- Sits under a switch box's cover, turns with the outside lever and pushes the switch's drive pin both ways. It lifts away with the cover at OFF.
- Datum: pivot axis; z = 0 at the washer face above the fork; positions at OFF.
- Pivot tail: 7.9 mm. Two sleeves, with spigots 5.92 x 2.5 mm, stand 16 mm out on a line 26° clockwise from +y.
- Drive pin: 8 mm, from y = 57 to 87. It swings on a 41 mm radius about x = 17.5, z = -52.5, 45° each side of the top; OFF is at +x. Past the top a spring throws it ahead, and nothing may slow it.
- The lever turns 52° anticlockwise to ON.
- If lever and pin disagree, the cover must not shut.
- At OFF, hold back a sprung pawl whose flank is at x = 7, y = -57 to -47; release it on leaving OFF.
- A rub stud under the cover, 12 mm across, ends at x = 25.5, y = 73.5, z = 0.5. It keeps the fork from riding up as it turns.
- Torque: 17.4 N m.
- 1,500 a year.

The pin must be pushed over the top and then left alone, so the fork has two prongs with a wide mouth between them. After the snap to OFF, the opening prong stands about 7 mm short of the pin.

It is one piece of 3 mm S355, laser cut, with both prongs bent down. They hang 23 mm below the plate, which takes them past the pin's centre at either end of its arc. The push, up to 17.4 N m / 60 mm = 290 N, acts mainly along the prongs' widths of 44 and 40 mm, where they are stiff. Each working edge leans forward 5 mm towards its tip, so it also lifts the pin as the pin starts to climb.

The same widths act as skirts. With lever and switch at odds, one of them lands on the pin and props the cover open.

Between the prongs the plate reaches about 80 mm out, to run under the rub stud.

A 12 mm wide tail reaches 55 mm from the pivot and bears on the pawl's flank. The two 6 mm sleeve seats are drilled, because the spigots have only 0.08 mm of play.

The model, in build123d:

```python
"""Fork. z = 0 is the plate's underside, 3 mm below the brief's datum.
Its wide mouth lets the drive pin snap ahead of the hand, and the opening prong can force welded contacts apart.
If lever and switch disagree, a prong's skirt lands on the drive pin and the cover can't shut."""

from math import copysign, cos, radians, sin
from build123d import *

PLATE = 3
STRIP = 1.2
TAIL_D = 8
THROW = 26
DRIVE_R = 16
SPIGOT_D = 6
PRONG_DROP = 23
UNDERCUT = 5
PRONGS = [(10, 65, 24, -25), (60, 80, -7, 38)]  # opening and closing: bearing, distance, working edge, end of its skirt
LATCH_W = 14


def polar(r, angle):
    """A point at an angle clockwise from the sketch's up."""
    return r * sin(radians(angle)), r * cos(radians(angle))


def outline(*corners):
    """A polygon of (x, y) and rounded (x, y, radius) corners."""
    with BuildSketch() as s:
        Polygon(*[c[:2] for c in corners], align=None)
        for x, y, r in (c for c in corners if len(c) == 3):
            fillet(s.vertices().sort_by_distance((x, y, 0))[0], r)
    return s.sketch


def bent(t, *points, r=0):
    """The section of bent sheet about its middle line."""
    r = r or (2 * t if t <= STRIP else t)
    ways = [(Vector(b) - Vector(a)).normalized() for a, b in zip(points, points[1:])]
    sides = {1: [], -1: []}
    for point, a, b in zip(points, ways[:1] + ways, ways + ways[-1:]):
        mitre, turn = Vector(0, 0, 1).cross(a + b) * (t / 2 / (1 + a.dot(b))), a.cross(b).Z
        for side, corners in sides.items():
            x, y, _ = Vector(point) + mitre * side
            corners.append((x, y, r if turn * side > 0 else r + t) if abs(turn) > 1e-6 else (x, y))
    return outline(*sides[-1], *sides[1][::-1])


roots = []
with BuildPart() as p:
    for bearing, r, edge, end in PRONGS:
        out, along = Vector(polar(1, bearing)), Vector(polar(1, bearing + 90))
        neck = edge + copysign(UNDERCUT, end)
        with BuildSketch(Plane(along * neck, out, along)):
            add(bent(PLATE, (r - 12, PLATE / 2), (r + PLATE / 2, PLATE / 2), (r + PLATE / 2, -PRONG_DROP)))
        extrude(amount=end - neck)
        with BuildSketch(Plane(out * r, along, -out)):  # the working edge leans with the pin's rise
            add(outline((neck, -PLATE - 1), (neck, -PRONG_DROP), (edge, -PRONG_DROP, 1)))
        extrude(amount=PLATE, dir=out)
        roots += [tuple(out * (r - 8) + along * s)[:2] for s in sorted((neck, end))]
    with BuildSketch():
        Circle(DRIVE_R + 8)
        add(outline((-DRIVE_R - 4, 0), (0, -DRIVE_R), *roots[:1:-1], (*polar(80, 48), 4), (*polar(82, 30), 4), *roots[1::-1]))
        with Locations((LATCH_W / 2, 0)):  # the tail frees the cover at OFF
            RectangleRounded(12, 55, 2, align=(Align.MIN, Align.MAX))
    extrude(amount=PLATE)
    Hole(TAIL_D / 2)
    with Locations(polar(DRIVE_R, THROW), polar(-DRIVE_R, THROW)):
        Hole(SPIGOT_D / 2)

result = p.part
```
